Water goes into a sweeper's tank by garden hose, through the closed side door. Design the pipe between door and tank.

Datum: the top of the tank's neck, on its centre line. The neck points straight up and holds a rubber grommet with a 40 mm bore. The pipe should reach 20 mm into it. The door is 280 mm away sideways. Its grommet, 8 mm thick in a 50 mm hole, has a 42 mm bore, centred 159 mm above the datum. A push-in cap for a 37 mm bore closes the outer end.

The door lifts straight off for service while the pipe stays in place. The pipe must drain back into the tank and never rust, since flakes would block the mist nozzles. It carries only its own weight and the pull of a hose. Inside the cabinet there is room all round. 100 a year.

Standing water and fine nozzles rule out coated steel, so this is 304 stainless tube, 40 mm outside with a 1.5 mm wall. That fits the tank's grommet tightly, leaves 1 mm to left and right in the door's, and gives the cap its 37 mm bore. Above and below, the door's grommet has next to no gap, as the tube slants through it: 40 / cos 10° + 8 × tan 10° = 42.0 mm. Its soft rims allow that. It needs no finish.

One bend does it. The tube rises from the neck, turns through 80° and runs out to the door, climbing at 10°, so all water falls back to the tank. The bend's radius is 80 mm, twice the diameter, which a mandrel bender makes without wrinkles.

There are 63 mm of straight tube below the bend and about 229 mm beyond it, enough for the bender's clamp at each end. The lower end goes 20 mm into the neck. The upper end stands 12 mm beyond the middle of the door's sheet, so the cap can be gripped, yet the door slides off over it once cap and grommet are pulled out.

The part in OpenSCAD (millimetres):

```openscad
// Filler pipe. From the tank's neck out through the left door, which comes off over it once the cap and the door's grommet are pulled.

$fn = 96;

SKIN = 1.2;
SHEET = 1.5;
STIFF = 2;
HALF = 525;
INNER = HALF - SKIN;
DOOR_Y = INNER + STIFF;
NECK_Y = 245;
// filler pipe; its fall in degrees
PIPE_D = 40;
PIPE_R = 80;
PIPE_RISE = 110;
PIPE_FALL = 10;
Z = [0, 0, 1];
PIPE_WAY = [0, cos(PIPE_FALL), sin(PIPE_FALL)];
PIPE_AT_DOOR = Z * PIPE_RISE + PIPE_WAY * ((DOOR_Y - STIFF / 2 - NECK_Y) / PIPE_WAY.y);
PIPE_PATH = [Z * -20, Z * PIPE_RISE, PIPE_AT_DOOR + PIPE_WAY * 12];

BEND_STEPS = 40;
eps = 0.01;

// A round bar that starts along z and bends once, towards +y.
// Each end runs on by extra.
module bent_rod(corners, radius, diameter, extra = 0) {
    leg = corners[2] - corners[1];
    way = leg / norm(leg);
    turn = atan2(way.y, way.z);
    bend_z = corners[1].z - radius * tan(turn / 2);

    // centre of each section and its tilt from horizontal
    stations = concat(
        [[corners[0] - Z * extra, 0]],
        [for (i = [0 : BEND_STEPS])
            let (a = turn * i / BEND_STEPS)
            [[0, radius * (1 - cos(a)), bend_z + radius * sin(a)], a]],
        [[corners[2] + way * extra, turn]]
    );
    n = $fn;
    last = len(stations) - 1;

    polyhedron(
        points = [
            for (s = stations, i = [0 : n - 1])
                let (t = 360 * i / n, r = diameter / 2)
                s[0] + r * [cos(t), sin(t) * cos(s[1]), -sin(t) * sin(s[1])]
        ],
        faces = concat(
            [[for (i = [0 : n - 1]) i]],
            [for (k = [0 : last - 1], i = [0 : n - 1])
                let (j = (i + 1) % n)
                [k * n + i, (k + 1) * n + i, (k + 1) * n + j, k * n + j]],
            [[for (i = [n - 1 : -1 : 0]) last * n + i]]
        ),
        convexity = 4
    );
}

module bent_tube(corners, radius, diameter, wall) {
    difference() {
        bent_rod(corners, radius, diameter);
        bent_rod(corners, radius, diameter - 2 * wall, eps);
    }
}

bent_tube(PIPE_PATH, PIPE_R, PIPE_D, SHEET);
```
